- Joins the minus poles of three battery cells in parallel and hands their current to one lead.
- Datum: the pack's centre.
- Cells: 21.2 mm across, on a 29 mm radius at 22.5°, 67.5° and 112.5°. Their poles lie in one plane and are laser welded.
- Lead: 3.5 mm, soldered at (0, 16.5) on the face away from the cells. From there it runs straight off, away from them, through a 5.5 mm hole in the cell holder.
- Keep clear of the cell at the centre and of those at -22.5° and 157.5°, which are at other voltages.
- Current: up to 15 A a cell. The pack's total is 35 A with everything at its rating, and is held under 42 A.
- Dry, closed space with little air movement; 1,500 packs a year.

Copper keeps the loss small in a space that cools poorly, and at 0.3 mm it is thin enough to weld to a cell. The plate is flat and the yearly number small, so it is laser cut from strip.

A band 9 mm wide runs over the three poles. Its 2.7 mm² carry one cell's 15 A on each side of the middle cell, or 5.6 A/mm².

From the middle cell a tab goes to the lead. It is only 5 mm wide, so that it stays between the cells: its end keeps 3.4 mm from the centre cell's edge. This is the hottest spot. Over 15 mm it has about 0.17 milliohm, which makes 0.2 W at 35 A and 0.3 W at 42 A. That heat flows into the band and the cells. A wider tab would run cooler but take up that clearance.

The part in CadQuery (millimetres):

```python
"""Minus plate."""

import math
import cadquery as cq

CELL_RING_R = 29
CELL_RING = 8
BUS_T, BUS_W, BUS_TAB_W, REAR_TAB_R, REAR_TAB_ANGLES = 0.3, 9, 5, 16.5, (90, 225)  # this plate's tab ends between the cells, at the first angle; the second is another plate's


def sin(angle):
    return math.sin(math.radians(angle))


def cos(angle):
    return math.cos(math.radians(angle))


def polar(radius, angles):
    return [(radius * cos(a), radius * sin(a)) for a in angles]


def strip(a, b, width):
    (ax, ay), (bx, by) = a, b
    angle = math.degrees(math.atan2(by - ay, bx - ax))
    return (
        cq.Workplane("XY")
        .center((ax + bx) / 2, (ay + by) / 2)
        .slot2D(math.dist(a, b) + width, width, angle)
        .extrude(BUS_T)
    )


CELL_ANGLES = [(k + 0.5) * 360 / CELL_RING for k in range(CELL_RING)]
CELL_SPOTS = polar(CELL_RING_R, CELL_ANGLES) + [(0, 0)]
CELL_GROUPS = ((0, 1, 2), (3, 4, 5), (6, 7, 8))  # three in parallel, the groups in series
MINUS_TAB = polar(REAR_TAB_R, REAR_TAB_ANGLES)[0]
groups = [0]
tab_end = MINUS_TAB

cells = [k for group in groups for k in CELL_GROUPS[group]]
ring = [k for k in cells if k < CELL_RING]
links = list(zip(ring, ring[1:])) + ([(ring[-1], CELL_RING)] if CELL_RING in cells else [])

start = min((CELL_SPOTS[k] for k in ring), key=lambda spot: round(math.dist(spot, tab_end), 3))
plate = strip(start, tab_end, BUS_TAB_W)
for a, b in links:
    plate = plate.union(strip(CELL_SPOTS[a], CELL_SPOTS[b], BUS_W))

result = plate
```
